The sloping control panel of a laboratory shaker is wiped with 70% ethanol, and none may get in at display, lamps or start key. A clear film seals them. Positions are in mm from the panel's middle, x right, y up the slope.
- Panel: painted steel, flat over 250 x 76, bent away above and below.
- Openings to seal: display 38.6 x 20 at (6, -11); four lamps, 4.5 across, at x -24, y 6, -2, -10 and -18; key 22 across at (81, -12).
- The key moves 0.3 mm and is pressed through the film.
- Encoder shaft: 6 mm, turning and sliding 0.5 mm, in a 9 mm hole at (58, 12).
- Power switch at (-92, -7): pushed in from the front, 12.7 wide and 20.4 over its snaps; its bezel is 15 x 21.
- A coloured film, 0.18 mm thick and unbroken over the key, is laminated on top and needs backing all over.
- Quantity: 600 a year.

Only two things have to come through the panel, the encoder's shaft and the power switch, so the film has only two openings. Display, lamps and key lie under unbroken PET, which is clear and stands ethanol. It is bought as self-adhesive sheet and cut with a steel-rule die, a cheap tool for 600 a year.

At 246 x 75 mm it backs the whole coloured film and stops 0.5 mm short of the slope's upper and lower ends. It therefore lies flat and has no bend to peel from.

The shaft's hole is 6.2 mm, 0.1 mm clear all round. That closes most of the 9 mm hole in the steel, where liquid would otherwise run in. The switch's window is 13.2 x 20.5 mm: the 20.4 mm over the snaps passes without tearing it, and the bezel hides its edge.

The film is 0.125 mm thick. With the coloured film on it, 0.305 mm has to bend over the key, about 15 times as stiff as the clear film alone. Across the key's 22 mm hole the two still give the 0.3 mm, for a few newtons beyond the key's own force.

The part in build123d (millimetres):

```python
"""Front foil."""

from build123d import *

CUT = Mode.SUBTRACT
OVERLAY_X = 123
OVERLAY_Y = 37.5
FOIL_T = 0.125
FOIL_R = 1
ROCKER_AT = (-92, -7)
KNOB_AT = (58, 12)
ROCKER_WINDOW = (13.2, 20.5)
SHAFT_LIP = 6.2  # the foil closes round the encoder's shaft

with BuildPart() as foil:
    with BuildSketch():
        RectangleRounded(2 * OVERLAY_X, 2 * OVERLAY_Y, FOIL_R)
        with Locations(ROCKER_AT):
            Rectangle(*ROCKER_WINDOW, mode=CUT)
        with Locations(KNOB_AT):
            Circle(SHAFT_LIP / 2, mode=CUT)
    extrude(amount=FOIL_T)

result = foil.part
```
